- The visible outer wall of a treat camera's base. It is lowered over the finished inside and closes it.
- Datum: body centre on the table, z up, front at -y.
- It continues the outline of the plate below (from z 4.5) and the hopper above (from z 135): 145 × 76, corners R21.
- Deck inside: 137.6 × 69.6, top at z 112; 2.9 mm screws from above at (±58.5, ±23.5).
- Front panel to show: 101 wide, up to z 51.5, upper corners R11. Left panel: 32 wide, up to z 81, corners R5. Both are centred and reach the lower edge.
- The hopper's locating ribs stand 2.25 inside the outline, down to z 123. Its two latch hooks, 16 wide, reach x ±71.5 at y 0, with their tops at z 130.3.
- It hangs by the back on two 3.5 mm screws with 7 mm heads, 80 apart, carrying 14 N.
- The maker's moulds take four outside slides at most.
- 60,000 a year, indoors.

Openings on the front, left and back and a latch slot on each side rule out a plain two-part mould. Four slides form the whole outside in ABS, so it needs no taper and runs flush into its neighbours. Two cores form the inside and meet at the deck's level, each with 0.5° of draft. The wall grows from 2 mm at the lower edge to 2.9 mm just below the deck, where it still clears the deck's long sides by about 0.25 mm.

Four corner lugs, 2 mm thick, lie on the deck and take the screws from above, so no screw shows once the hopper is on. The panel openings leave a 0.15 mm gap at the sides and the top. The upper rim is chamfered 0.8 mm inside to lead the hopper's ribs in. The latch slots, 20 × 5.5 mm, end 0.2 mm above the hooks.

Each keyhole is 8 mm with a 4 mm slot. Half of 14 N on a 3.5 mm screw and 2.8 mm of wall is 0.7 MPa.

The model, in build123d:

```python
"""Shell."""

from functools import cache
from build123d import *

WIDTH = 145
DEPTH = 76
CORNER = 21
PLATE_TOP, SEAM = 4.5, 135
WALL, DRAFT, GAP = 2, 0.5, 0.15  # wall, least draft and the gap round inset pieces
EDGE_R, BLEND_R, ROOT_R = 0.4, 0.7, 0.8  # outer edges; mouths of slots and notches; inside corners
RIB_R = 0.5  # roots of ribs and bosses
RIM_LEAD = 0.8  # chamfer inside the rims of shell and hopper
SLOT_W, SLOT_H, SLOT_TOP = 20, 5.5, 130.5  # latch slots
KEYHOLE_X, KEYHOLE_Z, KEYHOLE_D, KEYHOLE_SLOT, KEYHOLE_RISE = 40, 92, 8, 4, 8  # for 3.5 mm wall screws
LARGE = (2.9, 2.4, 3.2, 6.5)
PANEL_W = 101
PANEL_TOP = 51.5
PANEL_R = 11
SIDE_W = 32
SIDE_TOP = 81
SIDE_R = 5
TOWERS = [(sx * 58.5, sy * 23.5) for sx in (-1, 1) for sy in (-1, 1)]
DECK_Z = 110
DECK_TOP = DECK_Z + WALL
LUG = 5  # the shell's corner lugs reach this far past their screws
CUT = Mode.SUBTRACT


def outline(inset=0, width=0, short=0):
    """The body's rounded outline, set in by inset, and at its two ends by short more; with width, a band inside it."""
    with BuildSketch() as sketch:
        RectangleRounded(WIDTH - 2 * (inset + short), DEPTH - 2 * inset, CORNER - inset)
        if width:
            RectangleRounded(WIDTH - 2 * (inset + short + width), DEPTH - 2 * (inset + width), CORNER - inset - width, mode=CUT)
    return sketch.sketch


def rect(x0, x1, y0, y1, radius=0):
    with BuildSketch() as sketch:
        with Locations(((x0 + x1) / 2, (y0 + y1) / 2)):
            if radius:
                RectangleRounded(abs(x1 - x0), abs(y1 - y0), radius)
            else:
                Rectangle(abs(x1 - x0), abs(y1 - y0))
    return sketch.sketch


def discs(d, places=((0, 0),), bore=0):
    with BuildSketch() as sketch:
        with Locations(*places):
            Circle(d / 2)
            if bore:
                Circle(bore / 2, mode=CUT)
    return sketch.sketch


def pill(w, h, places=((0, 0),)):
    with BuildSketch() as sketch:
        with Locations(*places):
            SlotOverall(max(w, h), min(w, h), rotation=90 * (h > w))
    return sketch.sketch


def arch(width, bottom, top, radius):
    """A field with round upper corners."""
    with BuildSketch() as sketch:
        add(rect(-width / 2, width / 2, bottom, top))
        fillet(sketch.vertices().group_by(Axis.Y)[-1], radius)
    return sketch.sketch


def straight(sketch, z0, z1, mode=Mode.ADD):
    extrude(sketch.moved(Pos(0, 0, z0)), z1 - z0, dir=(0, 0, 1), mode=mode)


def drafted(sketch, z0, z1, mode=Mode.ADD, draft=DRAFT):
    """Extrudes the sketch from z0, where it has its size, to z1, where it is smaller by the draft."""
    feature = extrude(sketch, abs(z1 - z0), dir=(0, 0, 1), taper=draft, mode=Mode.PRIVATE)
    add((feature if z1 > z0 else feature.mirror(Plane.XY)).moved(Pos(0, 0, z0)), mode=mode)


def edges_at(part, z):
    return part.edges().filter_by(lambda edge: abs(edge.bounding_box().min.Z - z) + abs(edge.bounding_box().max.Z - z) < 0.01)


def edges_in(part, low, high):
    """The edges that lie wholly within a box."""
    return part.edges().filter_by(lambda edge: all(a - 0.01 < b and c < d + 0.01 for a, b, c, d in zip(low, edge.bounding_box().min, edge.bounding_box().max, high)))


def round_roots(part, z, radius, way=1):
    """Rounds the roots of the walls, ribs and bosses that stand on the level z, or with way -1 hang from it."""
    heights = [(face, way * (face.center().Z - z)) for face in part.faces()]
    floors = {edge for face, height in heights if abs(height) < 0.01 for edge in face.edges()}
    walls = {edge for face, height in heights if height > 0.01 for edge in face.edges()}
    fillet(edges_at(part, z).filter_by(lambda edge: edge in floors and edge in walls), radius)


@cache
def shell_rooms():
    """The shell's inside below and above the deck."""
    with BuildPart() as below:
        drafted(outline(WALL), PLATE_TOP, DECK_TOP)
    with BuildPart() as above:
        drafted(outline(WALL + 0.1), SEAM, DECK_TOP)
        fillet(edges_at(above, DECK_TOP), RIB_R)
        drafted(outline(WALL + 0.1 - RIM_LEAD), SEAM, SEAM - 2 * RIM_LEAD, draft=30)
    return below.part, above.part


with BuildPart() as part:
    straight(outline(), PLATE_TOP, SEAM)
    fillet(part.edges().group_by(Axis.Z)[0] + part.edges().group_by(Axis.Z)[-1], EDGE_R)
    add(shell_rooms(), mode=CUT)
    with BuildSketch(Plane.XY.offset(DECK_TOP)):  # corner lugs
        for x, y in TOWERS:
            add(rect(x - LUG * x / abs(x), 2 * x, y - LUG * y / abs(y), 2 * y, LUG))
        add(outline(1), mode=Mode.INTERSECT)
        add(discs(LARGE[2], TOWERS), mode=CUT)
    extrude(amount=WALL)
    round_roots(part, DECK_TOP + WALL, ROOT_R)
    with BuildSketch(Plane.XZ):  # opening for the front panel
        add(arch(PANEL_W + 2 * GAP, 0, PANEL_TOP + GAP, PANEL_R + GAP))
    extrude(amount=DEPTH, mode=CUT)
    with BuildSketch(Plane.YZ):  # opening for the side grille
        add(arch(SIDE_W + 2 * GAP, 0, SIDE_TOP + GAP, SIDE_R + GAP))
    extrude(amount=-WIDTH, mode=CUT)
    with BuildSketch(Plane.YZ):  # latch slots
        add(rect(-SLOT_W / 2, SLOT_W / 2, SLOT_TOP - SLOT_H, SLOT_TOP, 1.8))
    extrude(amount=WIDTH, both=True, mode=CUT)
    for x in (-WIDTH / 2, WIDTH / 2):
        fillet(edges_in(part, (x, -SLOT_W / 2, SLOT_TOP - SLOT_H), (x, SLOT_W / 2, SLOT_TOP)), BLEND_R)
    with BuildSketch(Plane.XZ):  # keyholes in the back
        add(discs(KEYHOLE_D, [(s * KEYHOLE_X, KEYHOLE_Z) for s in (-1, 1)]))
        add(pill(KEYHOLE_SLOT, KEYHOLE_RISE + KEYHOLE_SLOT, [(s * KEYHOLE_X, KEYHOLE_Z + KEYHOLE_RISE / 2) for s in (-1, 1)]))
    extrude(amount=-DEPTH, mode=CUT)

result = part.part
```
